Steel hoops on a robot's lid carry up to 30 kg of lamps, antennas and covers, and are held by eight M8 screws that must find a thread inside the hull without letting water in. Taking the lid's underside as datum, a 6 mm foam seal lies below it, squeezed to 4 mm, then a welded steel frame from 4 to 10 mm down with a 16.2 mm hole for this piece; the frame's inner edge runs 14 mm from the screw's axis. Each screw is 25 mm long and first passes 11 mm of hoop foot and lid. The hull is hosed down in use. A year's output takes 320 pieces.

Tightening a hoop must not crush the foam, so the piece reaches up through the frame and the seal and meets the lid itself. The screw then clamps steel on steel.

It is turned from S235 bar, which welds to the frame. The upper 10 mm are 16 mm across and fit the frame's hole. Below, a 22 mm collar bears against the frame's underside, so a screw pulls the piece into the frame and not out of its weld. The collar stays 3 mm inside the frame's edge.

The M8 hole is blind, so no water can follow the thread into the hull. The collar must be welded to the frame all round, or water that comes through the screw's hole in the lid could run in by the 0.1 mm gap between the piece and the frame. The hole is 19 mm deep for the 14 mm of screw that enter, and 7 mm of solid steel remain below. The load is small: even at three times its weight, 30 kg puts only about 110 N on each screw on average.

The model, in CadQuery:

```python
"""Hoop boss."""

import cadquery as cq

LID_FRAME_T = 6
LID_GAP = 4
HOOP_BOSS_D = 16

under = -LID_GAP - LID_FRAME_T

result = (
    cq.Workplane("XY", origin=(0, 0, -26))
    .circle(22 / 2)
    .extrude(under + 26)
    .faces("<Z")
    .chamfer(1)
    .faces(">Z")
    .workplane()
    .circle(HOOP_BOSS_D / 2)
    .extrude(-under)
    .faces(">Z")
    .chamfer(0.5)
    .faces(">Z")
    .workplane()
    .hole(8, 19)
)
```
